- The fixed stop for a robot's elbow, at both ends of its swing; it also holds the switch that watches the last degrees.
- Datum: the elbow's axis and the underside of a carrier plate, 70 mm wide, that reaches 128 mm out. The part is welded under it.
- Buffers: one on each flank of a swinging lug. Their flat faces stand 47.5 mm off the lug's centre line, 100 to 140 mm from the axis and 5 to 25 mm below the plate. They must land flat with the lug 42° either side of the stop's middle.
- Load: 780 N m about the axis.
- Switch: M8 x 1, 50 mm long, radial, 16 mm below the plate, 2 mm off the hub.
- Room: the hub turns at radius 93, and a 1 mm mark plate on its rim has screw heads out to radius 95.7, 22 to 28 mm below the carrier plate; the forearm passes 28 mm below the plate.
- 60 a year.

Each buffer must land flat, so the part is a wedge. Its flanks lean 42° from the middle line and lie in planes 47.5 mm from the elbow's axis. A laser cuts that outline from 25 mm S235 in one pass, and the same steel welds to the carrier plate.

At 120 mm radius the load is 780 / 0.12 = 6.5 kN. Spread over a 40 x 20 mm buffer face, less its 10 mm screw hole, it is 9 MPa.

The inner edge is an arc of 99 mm radius, 6 mm clear of the hub and 3.3 mm clear of the screw heads on it. The outer edge lies 138 mm out, so each flank covers practically the whole buffer. The 25 mm thickness spans the buffers' height and ends 3 mm above the forearm. The switch screws through the middle, in 39 mm of thread, with 5 mm of steel below it.

CAD program (build123d, mm):

```python
"""Elbow stop. The origin lies on the elbow's axis, level with the stop's lower face, 25 below the carrier plate; z points up, x along the stop's middle."""

import math
from build123d import *

ELBOW_FOLDS, ELBOW_OVERRUN = (-130, 140), 3  # degrees: the ends of the elbow's range, and how far past them the buffers land
CARRIAGE_Z = 1768
TIP_RISE = 18
NECK_H = 100
NECK_Z = CARRIAGE_Z + TIP_RISE
ELBOW_SWITCH = (8, 50, 2)
ELBOW_SWITCH_Z = 1720
ELBOW_STOP_HALF = 180 - (ELBOW_FOLDS[1] - ELBOW_FOLDS[0]) / 2 - ELBOW_OVERRUN
ELBOW_STOP_IN = 99
ELBOW_STOP_OUT = 138
ELBOW_STOP_T = 25
ELBOW_LUG = (50, 25, 60)
BUMPER = (40, 20, 35)
UP = (0, 0, 1)
REAR = (1, 0, 0)
ON, UNDER = (Align.CENTER, Align.CENTER, Align.MIN), (Align.CENTER, Align.CENTER, Align.MAX)
CUT = Mode.SUBTRACT


def at(x, y, z, way=UP):
    """A place whose z points the given way; on an upright face its y points up."""
    return Plane((x, y, z), (1, 0, 0) if way[2] else (-way[1], way[0], 0), way).location


def both(size):
    return (-size, size)


def boss(places, d, height, mode=Mode.ADD):
    with Locations(*places):
        Cylinder(d / 2, height, align=ON, mode=mode)


def drill(places, d, depth):
    with Locations(*places):
        Cylinder(d / 2, depth, align=UNDER, mode=CUT)


def panel(place, corners, t, radius=0):
    """A flat of sheet that stands on the place's plane."""
    with BuildSketch(Plane(place)) as outline:
        Polygon(*corners, align=None)
        if radius:
            fillet(outline.vertices(), radius)
    extrude(outline.sketch, t, dir=Plane(place).z_dir)


ELBOW_STOP_Z = NECK_Z - NECK_H / 2 - ELBOW_STOP_T
ELBOW_SWITCH_SEAT = at(ELBOW_STOP_OUT, 0, ELBOW_SWITCH_Z - ELBOW_STOP_Z, REAR)

lean = math.radians(ELBOW_STOP_HALF)
apex = (ELBOW_LUG[1] / 2 + BUMPER[2]) / math.sin(lean)
with BuildPart() as stop:
    panel(Pos(), [(apex, 0), *((ELBOW_STOP_OUT, y) for y in both((ELBOW_STOP_OUT - apex) * math.tan(lean)))], ELBOW_STOP_T)
    boss([Pos()], 2 * ELBOW_STOP_IN, ELBOW_STOP_T, CUT)
    fillet(stop.edges().filter_by(Axis.Z).group_by(Axis.X)[-1], 1.5)
    drill([ELBOW_SWITCH_SEAT], ELBOW_SWITCH[0], ELBOW_STOP_OUT)

result = stop.part
```
